Design the lid between a sealed wheel motor and the robot's leg. z is the axis, towards the leg.

- Case: face at z = 37, 94 mm across, 80 mm bore. On an 86 mm circle: eight M3 (22.5° + 45°k) and four 4 mm dowels (33°, 125°, 235°, 327°) that run on into the leg.
- Leg: face at z = 40.5, open in the middle. Six M4 pass through, ±11.25° about 90°, 180° and 270°, same circle.
- Driver board: 73.8 mm disc, z = 32.5 to 34.1, four M2.5 on 66.6 mm (32°, 148°, 230°, 310°). It hangs from this part.
- Hot transistors: tops at z = 35.1, under a 15 × 22 × 1 mm pad centred at x = 20.6.
- Socket block: 31 × 15 mm, centred at y = 26, with an O-ring at z = 38.2.
- Harness plug: 1.5 mm gasket, two bosses with 5 mm shanks at x = ±19.5, y = 26.
- IP67; the case heats and cools.

The lid has to seal, cool the board and carry it. I machine it from 6061 and anodise it.

A 79.92 mm spigot enters the case and carries an O-ring groove. The groove's floor is 1.15 mm from the case's bore, which squeezes a 1.5 mm cord by 23%. The flange is 3.5 mm thick. An M3 cap head is 3 mm high: in a spot 0.5 mm deep it stands 2.5 mm above the leg's face and a flat leg cannot seat, and sunk flush it leaves only 0.5 mm of flange. So I fit eight M3 × 6 button heads, 1.65 mm high, in spots 1.8 mm deep. They lie 0.15 mm below the leg's face, with 1.7 mm of flange under them, and the screws reach 4.3 mm into the case.

Inside, a pedestal comes down to z = 35.9 and squeezes the thermal pad by 0.2 mm. Outside, eighteen grooves 2 mm wide add surface above it. The crown is 4 mm thick, so the common 2.4 mm groove leaves 1.6 mm. Some groove floors step down to 4.5 mm; pads inside, down to z = 39, keep 1.5 mm there. Others step down to 2.7 and 3 mm with no pad behind them; beside the pedestal they leave 1.3 and 1 mm, and that 1 mm is the thinnest groove floor.

A 1.5 mm vent hole opens in one of these deep steps, with a flat pad behind it for a membrane. The case can then breathe as it cools, without drawing in water.

A collar 1.25 mm thick surrounds the socket window and gives the O-ring its wall. The boss holes are blind, so they cannot leak.

The part in CadQuery (millimetres):

```python
"""Cover."""

import math
import cadquery as cq

BOARD_Z = 32.5
HOUSING_TOP = 37
LEG_FACE = 40.5
CEILING_Z = 41
CROWN_TOP = 45
PITCH = {2.5: 0.45, 3: 0.5, 4: 0.7}
CLEARANCE = {2.5: 2.9, 3: 3.4, 4: 4.3}
DRILL_POINT = 140
BOARD_THREAD = 5.2
FLANGE_R, LEG_R, CROWN_R = 47, 43, 39
COVER_SCREWS = [22.5 + 45 * k for k in range(8)]
LEG_HOLES = [side + turn for side in (90, 180, 270) for turn in (-11.25, 11.25)]
LEG_DOWELS = [33, 125, 235, 327]  # the cover goes over them one way round only
DOWEL_SLIP_D, MOUTH_D = 4.05, 4.8
TABS = [90, 270]
WIDE_NOTCH = [(48, -7.2), (44, -4.4, "R1.5"), (44, 4.4, "R1.5"), (48, 7.2)]
SMALL_NOTCHES, NOTCH_D, NOTCH_R = [10, 147, 213, 350], 5, 47.6
EARS, EAR_D, EAR_R, EAR_DEPTH = [56, 147, 214, 305], 8, 40.5, 0.5
FOOT_R, FOOT_H, SPOT_D, SPOT_DEPTH = 40.2, 0.6, 6.2, 1.8  # the spots sink M3 x 6 button heads, 1.65 high, below the leg's face
ARC_R, ARC_W, ARC_HALF, ARC_DEPTH = 40.8, 2.5, 15, 1
GROOVES, GROOVE_W, GROOVE_PITCH, GROOVE_Y, GROOVE_END, GROOVE_DEPTH = 18, 2, 2.9, 15.6, 36.3, 2.4
GROOVE_STEPS = [(0, 5, -16, 2, 2.7), (0, 11, 1, 25.5, 3), (12, 15, 13, 25.5, 3), (9, 11, -28, -18, 4.5), (16, 17, -8, -3, 4.5)]
STEP_CORNER = 0.5  # the cutter's radius in the steps' corners
VENT_AT = (-5.5, GROOVE_Y - 16 * GROOVE_PITCH)
VENT_D = 1.5
SOCKET_Y = 26
PLINTH = (31, 15, 4)
WINDOW_PLAY = 0.1
WINDOW_WALL = 1.25
WINDOW_LEAD = 0.5
BOSS_X = 19.5
BOSS_SHANK = 5
BOSS_SINK = 3.6
GASKET_Z = 43.8
GASKET_EAR = 5.8
GASKET_BODY = [(15, -8.7, "R3"), (21, -3), (19, 4), (12.5, 9.8, "R4")]
BORE_R = 40
BOARD_T = 1.6
POCKET_R = 37.3
POCKET_CORNER = 1.7
BOARD_TOP = BOARD_Z + BOARD_T
BOARD_SCREW_R = 33.3
BOARD_SCREWS = [32, 148, 230, 310]
BOARD_BOSS_D = 6
FET_X = (16.2, 25)
FET_SIZE = (6, 5, 1)
PAD_X, PAD_SIZE, PAD_SQUEEZE = sum(FET_X) / 2, (15, 22, 1), 0.2


def polar(r, angle):
    return r * math.cos(math.radians(angle)), r * math.sin(math.radians(angle))


def circle_of(r, angles):
    return [polar(r, a) for a in angles]


def broken(points):
    """A closed outline with its corners broken: (x, y, radius of the arc that ends there, positive if anticlockwise)."""
    out = []
    for k, (x, y, *mark) in enumerate(points):
        if not mark:
            out.append((x, y, 0))
            continue
        here, size = cq.Vector(x, y), float(mark[0][1:])
        back, on = ((cq.Vector(*points[i % len(points)][:2]) - here).normalized() for i in (k - 1, k + 1))
        rounded = mark[0][0] == "R"
        leg = size / math.tan(back.getAngle(on) / 2) if rounded else size
        a, b = here + back * leg, here + on * leg
        out += [(a.x, a.y, 0), (b.x, b.y, math.copysign(size, on.cross(back).z) if rounded else 0)]
    return out


def outline(points, plane):
    """The closed outline, drawn on the workplane."""
    start, *path = broken(points)
    wire = plane.moveTo(*start[:2])
    for x, y, radius in path:
        wire = wire.radiusArc((x, y), -radius) if radius else wire.lineTo(x, y)
    return wire.close()


def turned(points):
    """A half section revolved about z."""
    return outline(points, cq.Workplane("XZ")).revolve(360, (0, 0, 0), (0, 1, 0))


def level(z):
    return cq.Workplane("XY", origin=(0, 0, z))


def drill_depth(size, thread):
    return thread + 1.6 * PITCH[size]


def blind(steps, z, way):
    """The cutter of a blind hole from z along way: (diameter, depth) steps and the drill's point."""
    points, reached = [(0, z)], 0
    for d, depth in steps:
        points += [(d / 2, z + way * reached), (d / 2, z + way * depth)]
        reached = depth
    points.append((0, z + way * (reached + d / 2 / math.tan(math.radians(DRILL_POINT / 2)))))
    return turned(points)


def tapped(size, thread, z, way):
    return blind([(size, thread), (size - PITCH[size], drill_depth(size, thread))], z, way)


def reamed(d, depth, z, way):
    return blind([(d, depth), (d - 0.2, depth + 0.6)], z, way)


SPIGOT_R, COVER_GROOVE = BORE_R - 0.04, (38.85, BOARD_Z + 1.1, BOARD_Z + 3.2)  # the O-ring groove's floor and its two walls
COVER_OUTSIDE = [(0, CROWN_TOP), (CROWN_R, CROWN_TOP, "C0.4"), (CROWN_R, LEG_FACE + FOOT_H), (FOOT_R, LEG_FACE + FOOT_H), (FOOT_R, LEG_FACE), (FLANGE_R, LEG_FACE, "C0.3")]
COVER_SPIGOT = [(FLANGE_R, HOUSING_TOP, "C0.3"), (SPIGOT_R, HOUSING_TOP), (SPIGOT_R, COVER_GROOVE[2]), (COVER_GROOVE[0], COVER_GROOVE[2]),
                (COVER_GROOVE[0], COVER_GROOVE[1]), (SPIGOT_R, COVER_GROOVE[1]), (SPIGOT_R, BOARD_Z, "C0.4")]
COVER_INSIDE = [(POCKET_R + 0.1, BOARD_Z, "C0.3"), (POCKET_R + 0.1, BOARD_TOP), (0, BOARD_TOP)]
PEDESTAL_Z = BOARD_TOP + FET_SIZE[2] + PAD_SIZE[2] - PAD_SQUEEZE
BOSS_PAD_Z, STEP_PAD_Z, BOSS_PAD_REACH = 38, 39, 4
STEP_PADS = [[(-40, -18.3), (-16.5, -18.3, "R1"), (-16.5, -8.3, "R1"), (-40, -8.3)],  # close the two deep groups of grooves
             [(-9.5, -40), (-1.5, -40), (-1.5, -26.8, "R1"), (-9.5, -26.8, "R1")]]
WINDOW_X, WINDOW_Y = PLINTH[0] / 2 + WINDOW_PLAY + WINDOW_WALL, SOCKET_Y - PLINTH[1] / 2 - WINDOW_PLAY - WINDOW_WALL
WINDOW_COLLAR = [(WINDOW_X, WINDOW_Y, "R2.5"), (WINDOW_X, BORE_R)]
BOSS_PAD = [WINDOW_COLLAR[0], (WINDOW_X, SOCKET_Y - BOSS_PAD_REACH, f"R{POCKET_CORNER}"), (BOSS_X + BOSS_PAD_REACH, SOCKET_Y - BOSS_PAD_REACH, "R2"),
            (BOSS_X + BOSS_PAD_REACH, BORE_R)]


def groove_spans():
    """Each cooling groove: its y, and the x of its ends' centres."""
    rows = [GROOVE_Y - k * GROOVE_PITCH for k in range(GROOVES)]
    return [(y, math.sqrt(GROOVE_END**2 - y**2)) for y in rows]


def both_sides(half, plane):
    """An outline from its right half."""
    return outline(half + [(-p[0], *p[1:]) for p in reversed(half)], plane)


def plinth_plan(grow=0):
    return cq.Sketch().rect(PLINTH[0] + 2 * grow, PLINTH[1] + 2 * grow).vertices().fillet(PLINTH[2] + grow)


def on_pocket_wall(edge):
    at = edge.Center()
    return abs(math.hypot(at.x, at.y) - POCKET_R) < 0.01 and abs(at.y) > 1


def cover_pocket(z, top):
    """The room over the board from height z to top, round the bosses and pads that reach down so far."""
    height = top - z
    room = level(z).circle(POCKET_R).extrude(height)
    for angle in BOARD_SCREWS:
        boss = level(z).center(*polar(BOARD_SCREW_R + 3, angle)).slot2D(6 + BOARD_BOSS_D, BOARD_BOSS_D, angle)
        room = room.cut(boss.extrude(height))
    if z >= PEDESTAL_Z:
        room = room.cut(both_sides(BOSS_PAD if z >= BOSS_PAD_Z else WINDOW_COLLAR, level(z)).extrude(height))
    if z >= STEP_PAD_Z:
        for pad in STEP_PADS:
            room = room.cut(outline(pad, level(z)).extrude(height))
    room = room.edges("|Z").filter(on_pocket_wall).fillet(POCKET_CORNER)
    if z >= PEDESTAL_Z:
        pedestal = level(z).center(PAD_X, 0).rect(PAD_SIZE[0] + 0.5, PAD_SIZE[1] + 0.5).extrude(height)
        room = room.cut(pedestal.edges("|Z").fillet(1))
    return room


cover = turned(COVER_OUTSIDE + COVER_SPIGOT + COVER_INSIDE)

# Room for the board's parts, with a pedestal over the transistors and a collar round the sockets
floors = [BOARD_TOP, PEDESTAL_Z, BOSS_PAD_Z, STEP_PAD_Z, CEILING_Z]
for z0, z1 in zip(floors, floors[1:]):
    cover = cover.cut(cover_pocket(z0, z1))
for x, y in circle_of(BOARD_SCREW_R, BOARD_SCREWS):
    cover = cover.cut(tapped(2.5, BOARD_THREAD, BOARD_TOP, 1).translate((x, y, 0)))

# Cooling grooves and their stepped floors
grooves = level(CROWN_TOP)
for y, x in groove_spans():
    grooves = grooves.moveTo(0, y).slot2D(2 * x + GROOVE_W, GROOVE_W)
cover = cover.cut(grooves.extrude(-GROOVE_DEPTH))
for first, last, x0, x1, depth in GROOVE_STEPS:
    steps = level(CROWN_TOP)
    for y, x in groove_spans()[first:last + 1]:
        steps = steps.moveTo((x0 + min(x1, x)) / 2, y).rect(min(x1, x) - x0, GROOVE_W)
    cover = cover.cut(steps.extrude(-depth).edges("|Z").fillet(STEP_CORNER))
cover = cover.copyWorkplane(level(CROWN_TOP)).pushPoints([VENT_AT]).hole(VENT_D, CROWN_TOP - STEP_PAD_Z)

# Gasket recess, socket window and the seats of the plug's bosses
gasket = level(GASKET_Z).center(0, SOCKET_Y)
cover = cover.cut(both_sides(GASKET_BODY, gasket).extrude(CROWN_TOP - GASKET_Z))
gasket_ears = level(GASKET_Z).center(0, SOCKET_Y).slot2D(2 * BOSS_X + 2 * GASKET_EAR, 2 * GASKET_EAR)
cover = cover.cut(gasket_ears.extrude(CROWN_TOP - GASKET_Z))
window = cq.Workplane("XY", origin=(0, SOCKET_Y, PEDESTAL_Z))
cover = cover.cut(window.placeSketch(plinth_plan(WINDOW_PLAY)).extrude(GASKET_Z - PEDESTAL_Z))
cover = cover.cut(window.placeSketch(plinth_plan(WINDOW_PLAY + WINDOW_LEAD)).extrude(WINDOW_LEAD, taper=45))
for x in (-BOSS_X, BOSS_X):
    cover = cover.cut(reamed(BOSS_SHANK, BOSS_SINK, GASKET_Z, -1).translate((x, SOCKET_Y, 0)))

# The flange: notches, four shallow ears, the arc beside the crown, and holes
wide_notch = outline(WIDE_NOTCH, level(HOUSING_TOP)).extrude(LEG_FACE - HOUSING_TOP)
for angle in TABS:
    cover = cover.cut(wide_notch.rotate((0, 0, 0), (0, 0, 1), angle))
small_notches = level(HOUSING_TOP).pushPoints(circle_of(NOTCH_R, SMALL_NOTCHES)).circle(NOTCH_D / 2)
cover = cover.cut(small_notches.extrude(LEG_FACE - HOUSING_TOP))

ears = level(LEG_FACE - EAR_DEPTH).pushPoints(circle_of(EAR_R, EARS)).circle(EAR_D / 2).extrude(EAR_DEPTH)
cover = cover.cut(ears.cut(level(LEG_FACE - EAR_DEPTH).circle(FOOT_R).extrude(EAR_DEPTH)))

inner, outer = ARC_R - ARC_W / 2, ARC_R + ARC_W / 2
end_x, end_y = (c + t for c, t in zip(polar(ARC_R, ARC_HALF), polar(ARC_W / 2, ARC_HALF + 90)))
arc = (
    level(LEG_FACE - ARC_DEPTH)
    .moveTo(*polar(inner, -ARC_HALF))
    .threePointArc((inner, 0), polar(inner, ARC_HALF))
    .threePointArc((end_x, end_y), polar(outer, ARC_HALF))
    .threePointArc((outer, 0), polar(outer, -ARC_HALF))
    .threePointArc((end_x, -end_y), polar(inner, -ARC_HALF))
    .close()
    .extrude(ARC_DEPTH + FOOT_H)
)
cover = cover.cut(arc)

spots = level(LEG_FACE - SPOT_DEPTH).pushPoints(circle_of(LEG_R, COVER_SCREWS)).circle(SPOT_D / 2)
cover = cover.cut(spots.extrude(SPOT_DEPTH + FOOT_H))

leg_face = level(LEG_FACE)
underside = cq.Workplane(cq.Plane(origin=(0, 0, HOUSING_TOP), xDir=(1, 0, 0), normal=(0, 0, -1)))
flange_t = LEG_FACE - HOUSING_TOP
cover = cover.copyWorkplane(leg_face).pushPoints(circle_of(LEG_R, COVER_SCREWS)).hole(CLEARANCE[3], flange_t)
cover = cover.copyWorkplane(leg_face).pushPoints(circle_of(LEG_R, LEG_HOLES)).cskHole(CLEARANCE[4], MOUTH_D, 90, flange_t)
cover = cover.copyWorkplane(leg_face).pushPoints(circle_of(LEG_R, LEG_DOWELS)).cskHole(DOWEL_SLIP_D, MOUTH_D, 90, flange_t)
cover = (
    cover.copyWorkplane(underside)
    .pushPoints(circle_of(LEG_R, [-a for a in LEG_DOWELS]))  # y points the other way on the underside
    .cskHole(DOWEL_SLIP_D, MOUTH_D, 90, flange_t)
)

result = cover
```
